In a robot's wrist an air cylinder pushes a round steel rack up and down past a toothed shaft. The rack needs a guide, and its grease must not drip on the plastic parts below.

Take the shaft's axis as z = 0. The rack's axis is vertical, 30 mm beside it. The aluminium housing has a 30 mm bore on that axis, open from z = -56 to z = 62; the cylinder fills the top 3 mm. The rack is 24.9 mm in diameter, and its lower end comes down to z = -50. The shaft's teeth reach 50 mm in diameter and are slid in sideways.

The rack pushes with 1,870 N, and its 20 degree teeth press it away from the shaft. It makes one stroke each way per moulding cycle, on three shifts. We need 150 a year.

Steel sliding in aluminium would soon wear the bore, so the rack gets a phosphor bronze cup, turned from bar. It is 30.05 mm outside and pressed into the 30 mm bore. The 25 mm bore leaves 0.1 mm of play, less what the press fit closes.

The closed end catches the grease. It is 3 mm thick and flush with the housing's lower face, and its inside lies 3 mm below the rack's lowest point. The cup is 100 mm long and ends at z = 44.

A milled window lets the teeth in. It is 42 mm high and stops 4 mm short of the rack's axis, about 1 mm clear of the tooth tips. More than half of the bore remains on the far side. There the teeth press the rack with 1,870 x tan 20° = 680 N, or 0.65 MPa over 25 x 42 mm.

The part in build123d (millimetres):

```python
"""Rack sleeve."""

from functools import cache
from build123d import *

def pair(half, middle=0):
    return [middle - half, middle + half]


LEAD_IN = 0.5
HOUSING_Z = (-56, 62)
WRIST_RACK_D = 25
SLEEVE_D, SLEEVE_L, SLEEVE_FLOOR, SLEEVE_PRESS, SLEEVE_WINDOW = 30, 100, 3, 0.05, (-4, 21)  # a bronze cup guides the rack and keeps its grease off the mouldings


def slab(x, y, z, mode=Mode.ADD):
    with Locations((min(x), min(y), min(z))):
        Box(abs(x[1] - x[0]), abs(y[1] - y[0]), abs(z[1] - z[0]), align=Align.MIN, mode=mode)


def turned(profile, mode=Mode.ADD):
    """Revolves (diameter, z) points about z."""
    revolve(Face(Wire.make_polygon([(d / 2, 0, z) for d, z in profile])), Axis.Z, mode=mode)


def sleeve_profile():
    """The outside from the floor, and the inside from the mouth, as (diameter, z)."""
    d, low, high = SLEEVE_D + SLEEVE_PRESS, HOUSING_Z[0], HOUSING_Z[0] + SLEEVE_L
    return ([(d - 2 * LEAD_IN, low), (d, low + LEAD_IN), (d, high)], [(WRIST_RACK_D + 2 * LEAD_IN, high), (WRIST_RACK_D, high - LEAD_IN), (WRIST_RACK_D, low + SLEEVE_FLOOR)])


@cache
def make_rack_sleeve():
    (outside, inside), (side, half) = sleeve_profile(), SLEEVE_WINDOW
    with BuildPart() as part:
        turned([(0, outside[0][1]), *outside, *inside, (0, inside[-1][1])])
        slab((-SLEEVE_D, side), pair(SLEEVE_D), pair(half), Mode.SUBTRACT)
    return part.part


result = make_rack_sleeve()
```
